- Front mounting plate of a guided air cylinder; it also sets the cylinder true to its guide rods.
- Datum: cylinder axis on the plate's back face; x across, z up.
- Machine: M14 bolts on 300 x 200, room 360 x 260.
- Guide body behind: four M12 screws on 144 x 76, and two 10 mm dowels standing 10 proud at x ±95, z -62. Their distance scatters by 0.06.
- Cylinder behind: 49.96 spigot, 6 long, with the 30 mm piston rod coming out through it to the front, and four M12 screws on 60 x 60.
- Passing through: 40 mm rods at x ±95, z 0, and M27 stops at x ±107, z 47, with 6 mm lock nuts on the front.
- A moving plate stops 34 ahead of the datum. Screw heads with washers take 14.5 of that.
- Loads: 7,850 N rearward pull from the cylinder; 1,720 N across, 216 ahead.
- 300 needed yearly.

It is a flat plate full of holes, so it is laser cut from S235 and milled on both faces, then nickel plated. At 16 mm thick it leaves 3.5 mm between the screw heads and the moving plate. The outline, 326 x 228 mm, puts the machine bolts 13 and 14 mm from the edges.

The spigot bore, dowel hole and dowel slot are finished in one set-up from the back, because they place the cylinder against the guides. One dowel enters a reamed hole. The other enters a slot 10.08 mm wide that gives 1 mm each way along the line of the two, so scatter in their distance can't jam the plate. Both are blind and don't break the front face.

The rods pass through 42 mm holes and the stops through 28 mm holes. Neither touches the flange, and the bushes alone guide the rods.

The model, in CadQuery:

```python
"""Flange. The origin is the brief's datum, but here y is up and z runs through the thickness toward the front. Heights named _Z are laid off along y."""

import math
import cadquery as cq

GUIDE_X = 95
LEAD = 1  # lead-in of seats, spigots and shaft ends
EDGE = 0.5  # lead-in of small holes and thin rings
DRILL_POINT = 140
CLEARANCE = {12: 13.5, 16: 17.5, 20: 22}  # ISO 273 medium
FLANGE_W, FLANGE_H, FLANGE_T, FLANGE_CORNER = 326, 228, 16, 3
MOUNT_PITCH, MOUNT_D = (300, 200), 16  # machine face, for M14 bolts
GUIDE_CLEAR_D = 42
STOP_CLEAR_D = 28
FLANGE_SCREW, FLANGE_SCREW_PITCH = 12, (144, 76)
COVER_SCREW_PITCH = (60, 60)
DOWEL_D = 10
DOWEL_FLANGE_DRILL = 12
DOWEL_Z = -62
DOWEL_SLOT_W, DOWEL_SLOT_RUN, DOWEL_SLOT_DEPTH = DOWEL_D + 0.08, 2, 11
STOP_X = 107
STOP_Z = 47
SPIGOT_D = 50
SIDES = (-1, 1)


def slope(degrees):
    return math.tan(math.radians(degrees))


def point_of(d):
    """Height of a drill's point."""
    return d / 2 / slope(DRILL_POINT / 2)


def corners(pitch, centre=(0, 0)):
    """Four holes on a rectangle, in order round it."""
    return [(centre[0] + i * pitch[0] / 2, centre[1] + j * pitch[1] / 2) for i, j in ((-1, -1), (1, -1), (1, 1), (-1, 1))]


def pair(x, y=0):
    return [(side * x, y) for side in SIDES]


def drilled(d, depth, lead=EDGE):
    """A blind hole down from z = 0 that ends in the drill's point."""
    return (
        cq.Workplane("XZ")
        .polyline([(0, 0), (d / 2 + lead, 0), (d / 2, -lead), (d / 2, -depth), (0, -depth - point_of(d))])
        .close()
        .revolve(360, (0, 0), (0, 1))
    )


FLANGE_SCREWS = corners(FLANGE_SCREW_PITCH) + corners(COVER_SCREW_PITCH)  # four into the body, four into the rod cover
FLANGE_BACK = cq.Plane(origin=(0, 0, 0), xDir=(-1, 0, 0), normal=(0, 0, -1))
DOWEL_SLOT_AT, DOWEL_HOLE_AT = pair(GUIDE_X, DOWEL_Z)  # on the back face, seen from behind

dowel_hole = drilled(DOWEL_D, DOWEL_FLANGE_DRILL).val().moved(FLANGE_BACK.location * cq.Location((*DOWEL_HOLE_AT, 0)))
slot_x, slot_y, _ = FLANGE_BACK.toWorldCoords(DOWEL_SLOT_AT).toTuple()
slot_mouth = cq.selectors.BoxSelector(
    (slot_x - DOWEL_D, slot_y - DOWEL_D, -1),
    (slot_x + DOWEL_D, slot_y + DOWEL_D, 1),
    boundingbox=True,
)

flange = (
    cq.Workplane("XY")
    .box(FLANGE_W, FLANGE_H, FLANGE_T, centered=(True, True, False))
    .edges("|Z")
    .chamfer(FLANGE_CORNER)
    .cut(dowel_hole)
    .copyWorkplane(cq.Workplane(FLANGE_BACK))
    .pushPoints([(0, 0)])
    .cskHole(SPIGOT_D, SPIGOT_D + 2 * LEAD, 90)
    .pushPoints([DOWEL_SLOT_AT])
    .slot2D(DOWEL_SLOT_RUN + DOWEL_SLOT_W, DOWEL_SLOT_W)
    .cutBlind(-DOWEL_SLOT_DEPTH)
    .edges(slot_mouth)
    .chamfer(EDGE)
)

result = (
    flange.copyWorkplane(cq.Workplane("XY", origin=(0, 0, FLANGE_T)))
    .pushPoints(corners(MOUNT_PITCH))
    .hole(MOUNT_D)
    .pushPoints(FLANGE_SCREWS)
    .hole(CLEARANCE[FLANGE_SCREW])
    .pushPoints(pair(GUIDE_X))
    .hole(GUIDE_CLEAR_D)
    .pushPoints(pair(STOP_X, STOP_Z))
    .hole(STOP_CLEAR_D)
)
```
